- Joins the earth pins of six sockets to the cord's earth core; must carry a 10 A strip's fault current until the supply trips.
- Datum: first pin's axis on the bar's underside; x along the row, y back.
- Six pins at 42.5 mm pitch, each with a 3 mm rivet tail and a 7 mm collar on top. Each may be pushed down with 100 N.
- Under each pin: a hollow cup, 7.8 mm outside, 5.2 mm bore. A 1.3 mm wide rib gives support along y −10.
- Shutter trays pass through this level; their corners reach forward to y −5.7, 14.4 mm right of each pin.
- A bare live rail has its edge at y −15.9, 1 mm lower. Keep 3 mm away.
- Earth core: 1.5 mm², soldered at the left end.
- 100,000 a year.

A straight strip through the rivets would run into the shutter trays. So the bar is a comb: its spine runs 10 mm in front of the pins, on the support rib, and a finger reaches back to each pin.

The spine is 4.5 mm wide. That leaves about 2 mm to the tray corners and 3.7 mm to the live rail.

It is blanked flat from 0.6 mm brass C260, which solders and rivets well. The spine's 2.7 mm² conducts only like 0.75 mm² of copper, half the core that feeds it, so its heating by a fault current is to be tested.

The fingers are 7.5 mm wide, so the collar above and most of the cup's rim below bear on them. The push passes through the thickness and does not bend the bar between supports. Rivet holes are 3.1 mm.

A 2 mm eye, 13 mm left of the first pin, takes the core. Corners have a 1 mm radius.

The model, in CadQuery:

```python
"""Earth bar."""

import cadquery as cq

OUTLETS = 6
PITCH = 42.5
ROW_LENGTH = (OUTLETS - 1) * PITCH
EYE_D = 2
BAR_T = 0.6
BAR_CORNER = 1
RIVET_D = 3
EARTH_EYE = (-13, -10)
EARTH_SPINE = 4.5
EARTH_FINGER = (7.5, 3.75)


def comb(start, middle, spine, finger):
    """The corners of a flat bar: a spine, and a finger for each outlet."""
    (wide, reach), outer, inner = finger, middle - spine / 2, middle + spine / 2
    teeth = [(k * PITCH + dx * wide / 2, y) for k in range(OUTLETS) for dx, y in ((-1, inner), (-1, reach), (1, reach), (1, inner))]
    return [(start, outer), (ROW_LENGTH + wide / 2, outer), *teeth[-2::-1], (start, inner)]


EARTH_COMB = comb(EARTH_EYE[0] - 3, EARTH_EYE[1], EARTH_SPINE, EARTH_FINGER)

result = (
    cq.Workplane("XY")
    .polyline(EARTH_COMB)
    .close()
    .extrude(BAR_T)
    .edges("|Z")
    .fillet(BAR_CORNER)
    .faces(">Z")
    .workplane(origin=(0, 0, BAR_T))
    .pushPoints([(k * PITCH, 0) for k in range(OUTLETS)])
    .hole(RIVET_D + 0.1)
    .pushPoints([EARTH_EYE])
    .hole(EYE_D)
)
```
